This part carries the servo that rolls a small robot's gripper, and joins it to the wrist. Datum is the centre of the servo's horn face. The case is 40 x 20 mm, from 10 mm on one side of the output axis (the short end) to 30 mm on the other, and ends 46 mm behind the datum. Its lugs have their rear faces 20 mm behind, with holes 49 x 10 mm apart; its lead leaves the short end near the bottom. The wrist offers a flat face 14.3 mm below the axis, with four 3.4 mm holes 2.9 and 14.4 mm toward the short end and 28 and 42 mm behind; screws can come only from the wrist's side. A camera stalk with two 3.4 mm holes 11 mm apart mounts behind the servo, centred on the axis. Roll torque reaches 2.0 N m, tilt 0.3. 500 a year.

One strip of 1.9 mm 5052 can be floor, back and two ears, so I laser cut and bend it; 500 a year wouldn't repay a mould.

The ears reach the lugs' rear faces and stand 40.6 mm apart, 0.3 mm clear of the case on each side. At stall each lug pair sees 2.0 / 0.049 = 41 N in the ear's plane; the tilt bends each ear at 150 / 5.5 = 27 MPa over its full width, and at 150 / 3.0 = 50 MPa across the lower lug hole, where 5.0 mm of the 9.2 is left. 5052-H32 bears 160 MPa before it yields.

The floor's inside lies 2.4 mm below the case. A loose M3 nut would fill that gap and no spanner would reach it, so the four wrist holes are 4.2 mm for clinch nuts, as are the lug holes. The floor holes lie near the bends and are drilled after bending, so they stay round.

The back stands 2.6 mm behind the case, room for the camera stalk's screw heads. The sides stay open for the lead. Back and floor each have two spare holes.

CAD program (FreeCAD, mm):

```python
"""Roll cradle. Lies crosswise on the wrist's cradle; its floor takes clinch nuts and its back carries the camera."""

import FreeCAD as App
import Part
from FreeCAD import Vector
from math import hypot

SHEET = 1.9  # the stock nearest to 2 mm
CLEAR = {2.5: 2.9, 3: 3.4, 4: 4.5}
CORNER = 2
CLINCH_HOLE = 4.2  # for M2.5 and M3 clinch nuts
SERVO_L, SERVO_W, SERVO_MID = 40, 20, 10
LUG_Z = -20
LUG_SPAN = (49, 10)
LUG_HOLES = [(SERVO_MID + i * LUG_SPAN[0] / 2, j * LUG_SPAN[1] / 2) for i in (-1, 1) for j in (-1, 1)]
SERVO_WINDOW = (SERVO_L + 0.6, SERVO_W + 1)
HORN_PCD = 14
HORN_HOLES = [(HORN_PCD / 2 * c, HORN_PCD / 2 * s) for c, s in ((1, 0), (0, 1), (-1, 0), (0, -1))]
U_SPAN = 56
HORN_Y = U_SPAN / 2 - SHEET
CRADLE_H, CRADLE_L, ROLL_BACK, BACK_W, BACK_RISE = 14.3, 59, -50.5, 44, 12
CRADLE_ROWS, CRADLE_SPARE_ROW = (-40.5, -29), -31
CRADLE_HOLES = [(SERVO_MID + x, z) for x in (-7, 7) for z in CRADLE_ROWS]
ROLL_X = 45
STALK_HOLES = 11


def fold(edge, out, up, width):
    """The bend that carries a sheet on from the middle of an edge toward up, and the inside face of the flange after it (Y leads away from the bend)."""
    edge, out, up = Vector(*edge), Vector(*out), Vector(*up)
    along = out.cross(up)
    corners = [edge + along * (s * width / 2) - up * d for s, d in ((-1, 0), (1, 0), (1, SHEET), (-1, SHEET))]
    section = Part.Face(Part.makePolygon(corners + corners[:1]))
    bend = section.revolve(edge + up * SHEET, along, 90)
    normal = out * -1
    inside = App.Placement(edge + (up - normal) * SHEET, App.Rotation(along, up, normal, "ZXY"))
    return bend, inside


def plate(frame, width, length, holes):
    """A flat of the sheet below the frame's XY plane, from the middle of its near edge along Y, with the far corners rounded."""
    flat = Part.makeBox(width, length, SHEET, Vector(-width / 2, 0, -SHEET))
    far = [e for e in flat.Edges
           if abs(e.CenterOfMass.y - length) < 0.01 and abs(e.CenterOfMass.z + SHEET / 2) < 0.01]
    flat = flat.makeFillet(CORNER, far)
    flat = flat.cut([Part.makeCylinder(d / 2, SHEET + 2, Vector(x, y, -SHEET - 1)) for (x, y), d in holes])
    return flat.transformed(frame.toMatrix())


CRADLE_SPOTS = [(x, z + HORN_Y) for x, z in CRADLE_HOLES]  # along the link and across the arm
ROLL_HOLES = [(y, x - ROLL_X) for x, y in CRADLE_SPOTS]


def cradle(back_z, floor_holes, floor_hole_d, back_holes):
    """Floor, back and two ears round a servo, in the servo's frame."""
    floor, rear, front = SHEET - CRADLE_H, back_z + 2 * SHEET, LUG_Z - 2 * SHEET
    axis, ear_w = -floor - SHEET, (CRADLE_L - SERVO_WINDOW[0]) / 2

    holes = [(p, floor_hole_d) for p in floor_holes]
    holes += [((x, z), CLEAR[3]) for x, _ in LUG_HOLES[::2] for z in (CRADLE_ROWS[0], CRADLE_SPARE_ROW)
              if min(hypot(x - a, z - b) for a, b in floor_holes) > 6]
    # the floor's Y leads from the front to the rear
    inside = App.Placement(Vector(SERVO_MID, floor, front), App.Rotation(Vector(1, 0, 0), -90))
    parts = [plate(inside, CRADLE_L, front - rear, [((x - SERVO_MID, front - z), d) for (x, z), d in holes])]

    bend, back = fold((SERVO_MID, floor, rear), (0, 0, -1), (0, 1, 0), BACK_W)
    holes = [((x - SERVO_MID, axis + y), d) for (x, y), d in back_holes]
    parts += [bend, plate(back, BACK_W, axis + BACK_RISE, holes)]

    middle = (CRADLE_L - ear_w) / 2
    for side in (-1, 1):
        bend, ear = fold((SERVO_MID + side * middle, floor, front), (0, 0, 1), (0, 1, 0), ear_w)
        holes = [((side * (middle - LUG_SPAN[0] / 2), axis + j * LUG_SPAN[1] / 2), CLINCH_HOLE) for j in (-1, 1)]
        parts += [bend, plate(ear, ear_w, axis + SERVO_W / 2, holes)]
    return parts[0].multiFuse(parts[1:]).removeSplitter()


stalk = [((side * STALK_HOLES / 2, 0), CLEAR[3]) for side in (-1, 1)]
spare = [((2 * SERVO_MID + x, y), 2.5) for x, y in HORN_HOLES[:2]]

result = cradle(ROLL_BACK, ROLL_HOLES, CLINCH_HOLE, stalk + spare)
Part.show(result)
```
